An SSD card in a closed aluminium case gives off 8 W, mostly from a 16 mm square controller. We need a soft heat bridge between chips and metal; the same piece is used above the card and below it, so 3,000 a year for 1,500 products.

Measure along the card from its contact edge, on its centre line. The controller is centred at 16 mm, but 0.8 mm to one side of that line, two memory chips of 11.5 × 13 mm at 52 and 66 mm. The gap from chip to metal is 0.72 mm over the controller, 0.77 mm over the memory and 0.83 mm for chips underneath. The free stretch runs from 6.3 to 77.1 mm. Within it, at 30, 42 and 60 mm, stand round bosses 5.8 mm across at the root, any of which may carry a 4.8 mm post. Together the chips should feel less than 20 N. It has to stay put when the case is opened.

The gaps differ by about 0.1 mm and the push is limited, so the material must be soft: ceramic-filled silicone of 3 W/m K, with a modulus of 0.1 MPa and one adhesive face. Stock 1 mm sheet is squeezed by 28% over the controller, 23% over the memory and 17% underneath. On the upper chips, less about 21 mm² of memory that lies under a hole and 5 mm² of controller beyond the pad's edge, that is 0.1 × (0.28 × 251 + 0.23 × 278) = 13 N.

It is 17 mm wide to suit the 16 mm controller, and 69 mm long, which fits the free stretch and reaches all three chips in one piece. As the controller sits off centre, a strip of it 0.3 mm wide stays bare, 2% of its face. Three 6 mm holes clear the bosses and any post on them.

A steel-rule die cuts it from sheet. That suits a plain outline with 1 mm corners, and the narrowest web, 5.5 mm beside a hole, is wide enough not to tear when the pad is peeled and placed.

The part in FreeCAD (millimetres):

```python
"""Thermal pad. The origin is at its middle, 42.25 mm from the card's contact edge, and +Y runs away from that edge.

PAD_Y and SOCKET_Y count from the end of the case, 15.25 mm before the contact edge.
"""

import FreeCAD as App
import Part
from FreeCAD import Vector

PAD_W, PAD_L, PAD_R, PAD_Y, PAD_HOLE_D = 17, 69, 1, 57.5, 6
PAD_T = 1
SOCKET_X, SOCKET_Y = -6, 17
CARD_EDGE = -1.75
CARD_LENGTHS = (30, 42, 60, 80)
POST_BOSSES = [(SOCKET_X, SOCKET_Y + CARD_EDGE + length) for length in CARD_LENGTHS]  # under the card
PAD_HOLES = [(0, y - PAD_Y) for x, y in POST_BOSSES[:-1]]
thickness = PAD_T

pad = Part.makeBox(PAD_W, PAD_L, thickness, Vector(-PAD_W / 2, -PAD_L / 2, 0))
corners = [e for e in pad.Edges if e.BoundBox.ZLength > thickness / 2]
pad = pad.makeFillet(PAD_R, corners)
holes = [Part.makeCylinder(PAD_HOLE_D / 2, thickness, Vector(x, y, 0)) for x, y in PAD_HOLES]

result = pad.cut(holes)
Part.show(result)
```
